- Closes the underside of a drone's motor pod, carries the speed controller, cools it, and lets in air for the motor above.
- The pod's opening is 90 mm across. Datum: its centre, x outward along the arm.
- Two M3 posts end at (±24, 0).
- The controller, 23 x 50 mm, lies on top, centred at (-8, 0), with M3 threads in its base at (-13, ±18). It gives off 6 W while hovering.
- It should stay within 30 K of the air, which may reach 40 °C. The pod hangs in the propeller's wash.
- It is taken off for service. Rain and spray reach it.
- 1,200 a year.

The floor itself can be the cooler, since air already blows past it. A disc of 6061 sheet, 1.52 mm thick, spreads the controller's heat. I estimate 3.5 K/W in hover, so 6 W give 21 K, to be tested.

The disc is 89.4 mm across, which leaves 0.3 mm all round in the opening, so it drops out freely once two screws are undone.

Eight curved slots, 7 mm wide on a radius of 36 mm, let in the motor's air. Each has about 144 mm², together 1,150 mm². They lie outside the controller, whose corners reach 31.7 mm from the centre while the slots begin at 32.5 mm, so none is covered and the metal under the controller stays whole.

Four 3.4 mm holes take the posts' and the controller's screws. Everything lies in one plane, so a laser cuts it in one go.

The part in FreeCAD (millimetres):

```python
"""Heat sink. About 3.5 K/W in hover, so that the controller's 6 W warm it by 21 K."""

import math

import FreeCAD as App
import Part
from FreeCAD import Vector

M3_CLEAR = 3.4
PLATE_T = 1.52
SINK_D = 89.4
SINK_POST_X = 24
SINK_SLOTS = 8
SINK_SLOT_R = 36
SINK_SLOT_W = 7
SINK_SLOT_ARC = 24
ESC_X = -8
ESC_SCREWS = [(-5, 18), (-5, -18)]


def polar(radius, angle):
    a = math.radians(angle)
    return Vector(radius * math.cos(a), radius * math.sin(a), 0)


half = SINK_SLOT_ARC / 2
r_in = SINK_SLOT_R - SINK_SLOT_W / 2
r_out = SINK_SLOT_R + SINK_SLOT_W / 2
end_mid = polar(SINK_SLOT_R, half) + polar(SINK_SLOT_W / 2, half + 90)
start_mid = polar(SINK_SLOT_R, -half) + polar(SINK_SLOT_W / 2, -half - 90)
outline = Part.Wire([
    Part.Arc(polar(r_out, -half), polar(r_out, 0), polar(r_out, half)).toShape(),
    Part.Arc(polar(r_out, half), end_mid, polar(r_in, half)).toShape(),
    Part.Arc(polar(r_in, half), polar(r_in, 0), polar(r_in, -half)).toShape(),
    Part.Arc(polar(r_in, -half), start_mid, polar(r_out, -half)).toShape(),
])
slot = Part.Face(outline).extrude(Vector(0, 0, PLATE_T))

cuts = [slot.rotated(Vector(0, 0, 0), Vector(0, 0, 1), i * 360 / SINK_SLOTS) for i in range(SINK_SLOTS)]
for x, y in [(side * SINK_POST_X, 0) for side in (1, -1)] + [(ESC_X + x, y) for x, y in ESC_SCREWS]:
    cuts.append(Part.makeCylinder(M3_CLEAR / 2, PLATE_T, Vector(x, y, 0)))

result = Part.makeCylinder(SINK_D / 2, PLATE_T).cut(cuts)
Part.show(result)
```
